A small coolant pump hangs under its motor on a moving machine head. This part joins the two and fixes them to the head's plate. Datum: the common shaft axis, upright.

- Motor above: 42 mm square, 22 mm pilot, M3 threads on a 31 mm square, 5 mm shaft 16 mm long.
- Pump below: 42 mm square, 22 mm pilot, two M3 screws at ±17 mm, 5 mm shaft 16 mm long.
- The shafts meet in a clamp coupling, 16 mm across and 20 long. Its screws must be reached from the front after assembly.
- The head's plate is upright, 20 to 25 mm behind the axis, with two M4 clearance holes 14 mm apart.
- Torque up to 0.11 N·m. The head starts and stops at several m/s².
- Shafts must line up without adjustment.
- Volume: 200 a year.

Alignment comes from one bore. A 22 mm hole runs straight through the block and takes both pilots, so motor and pump share an axis without setting.

The block is 33 mm high: two 16 mm shafts and 1 mm between their ends. It is 46 mm square, milled from 6061-T6, and leaves 12 mm of wall for the threads.

The motor's four screws come from below, under the pump's flange, so their heads are sunk 7 mm. The pump then covers them and is held by its own two M3 threads, 9 mm deep.

A window of 16 x 18 mm in the front wall lets a key reach the coupling's screws. Two M4 threads in the back, 9.5 mm deep at half height, take the plate's screws; their drilled ends stop short of the bore.

CAD program (CadQuery, mm):

```python
"""Pump mount."""

import cadquery as cq

PITCH = {3: 0.5, 4: 0.7, 5: 0.8, 6: 1, 8: 1.25}  # ISO metric coarse
CLEAR = {3: 3.4, 4: 4.5, 5: 5.5, 6: 6.6, 8: 9}  # ISO 273 medium
COUNTERBORE = {3: 6.5, 4: 8, 5: 10, 6: 11}
DRILL_POINT = 0.3
LEAD_IN = 0.5
NEMA17_PILOT = 22
NEMA17_HOLES = 31
PUMP_MOUNT_W = 46
PUMP_MOUNT_H = 33
PUMP_MOUNT_SCREWS = 14
PUMP_SCREWS = 34


def tapped(plane, spacing, m, depth):
    drill = round(m - PITCH[m] + 0.01, 1)
    bottom = depth + 2 * PITCH[m]
    hole = (
        cq.Workplane("XZ")
        .polyline(
            [
                (0, 0),
                (m / 2, 0),
                (m / 2, -depth),
                (drill / 2, -depth),
                (drill / 2, -bottom),
                (0, -bottom - DRILL_POINT * drill),
            ]
        )
        .close()
        .revolve(360, (0, 0), (0, 1))
        .val()
    )
    return (
        cq.Workplane(plane)
        .pushPoints([(-spacing / 2, 0), (spacing / 2, 0)])
        .eachpoint(lambda loc: hole.moved(loc), True)
    )


half = PUMP_MOUNT_W / 2
underside = cq.Plane(origin=(0, 0, 0), xDir=(1, 0, 0), normal=(0, 0, -1))
back = cq.Plane(origin=(0, half, PUMP_MOUNT_H / 2), xDir=(1, 0, 0), normal=(0, 1, 0))

# window to the coupling
window = (
    cq.Workplane("XZ", origin=(0, -half, PUMP_MOUNT_H / 2))
    .rect(16, 18)
    .extrude(-half)
    .edges("|Y")
    .fillet(4)
)

mount = (
    cq.Workplane("XY")
    .rect(PUMP_MOUNT_W, PUMP_MOUNT_W)
    .extrude(PUMP_MOUNT_H)
    .edges("|Z")
    .fillet(2)
    .copyWorkplane(cq.Workplane(underside))
    .cskHole(NEMA17_PILOT, NEMA17_PILOT + 2 * LEAD_IN, 90)
    .copyWorkplane(cq.Workplane(underside))
    .rarray(NEMA17_HOLES, NEMA17_HOLES, 2, 2)
    .cboreHole(CLEAR[3], COUNTERBORE[3], 7)
    .cut(window)
    .cut(tapped(underside, PUMP_SCREWS, 3, 9))
    .cut(tapped(back, PUMP_MOUNT_SCREWS, 4, 9.5))
)

result = mount
```
